- Carries UV glue from a syringe to the end of a glass sleeve, at up to 4 bar.
- Datum: the tube's upper end, on the upright axis of a luer hub. The hub is bored 0.85 mm and covers the first 4.5 mm.
- The outlet must lie 16 mm to the left, 45 mm to the front and 10 mm below the datum, and point down at 45° or steeper.
- Behind the sleeve stands a clamp block with a flat top, 10.5 mm below the datum when glue is laid. It reaches from 1.5 to 12 mm behind the outlet. The tube passes over it if the tool moves along the sleeve while it is down; stay at least 1 mm above it.
- The needle is held only by glue in the hub, and must keep its shape when wiped.
- 30 a year.

A straight slanting tube from the hub to the outlet would pass the clamp with only about 0.3 mm to spare, and would lay the glue sideways. So the tube goes down 8 mm, runs level, and turns down again at 45° for its last 2 mm of height. The level run clears the clamp's top by 2.1 mm. The second bend already dips over the clamp's front edge, and leaves 1.5 mm there.

Hypodermic tube of 0.8 mm in 304 fits the hub's bore with room for glue. Its wall is 0.2 mm, which leaves a 0.4 mm bore. At 4 bar the wall sees less than 1 MPa, so stiffness in handling matters more than pressure.

Both bends lie in one plane and have the same 3 mm radius, nearly four diameters. One bending tool therefore makes both. The first bend begins 5 mm down, just below the hub, so the glued length stays straight.

CAD program (FreeCAD, mm):

```python
"""Needle."""

import math

import FreeCAD as App
import Part
from FreeCAD import Vector

UP = Vector(0, 0, 1)
FIBRE_Y, FIBRE_H = -34, 130
GLUE_SLIDE = (42, 46, 360)
CARRIAGE_Y = (-13, 8)
TOOL_PLATE_T = 8
TOOL_Y = CARRIAGE_Y[0] - TOOL_PLATE_T
SYRINGE_Y = -14
HOLDER_Z = 140
NEEDLE_D, NEEDLE_TOP, NEEDLE_R, NEEDLE_HOOK, NEEDLE_TIP = 0.8, 3, 3, 2, (26, FIBRE_Y, FIBRE_H + 3)


def needle_path():
    """From the needle's upper end: down, level over the sleeve's clamp, and down again at 45 degrees to its tip."""
    tip = Vector(*NEEDLE_TIP) - Vector(GLUE_SLIDE[0], GLUE_SLIDE[1] + TOOL_Y + SYRINGE_Y, HOLDER_Z + NEEDLE_TOP)
    across = Vector(tip.x, tip.y, 0).normalize()
    return [Vector(0, 0, 0), Vector(0, 0, tip.z + NEEDLE_HOOK), tip + (UP - across) * NEEDLE_HOOK, tip]


def fillet_polyline(points, radius):
    """A wire through the points, with its corners rounded."""
    edges = []
    start = points[0]
    for before, corner, after in zip(points, points[1:], points[2:]):
        u = (corner - before).normalize()
        v = (after - corner).normalize()
        half = u.getAngle(v) / 2
        setback = radius * math.tan(half)
        inward = (v - u).normalize()
        arc_start = corner - u * setback
        arc_mid = corner + inward * (radius / math.cos(half) - radius)
        arc_end = corner + v * setback
        edges.append(Part.LineSegment(start, arc_start).toShape())
        edges.append(Part.Arc(arc_start, arc_mid, arc_end).toShape())
        start = arc_end
    edges.append(Part.LineSegment(start, points[-1]).toShape())
    return Part.Wire(edges)


def rod(path, radius):
    """A round solid along the path, which starts at the origin along Z."""
    profile = Part.Wire([Part.makeCircle(radius)])
    return path.makePipeShell([profile], True, False)


path = fillet_polyline(needle_path(), NEEDLE_R)
result = rod(path, NEEDLE_D / 2).cut(rod(path, NEEDLE_D / 4))
Part.show(result)
```
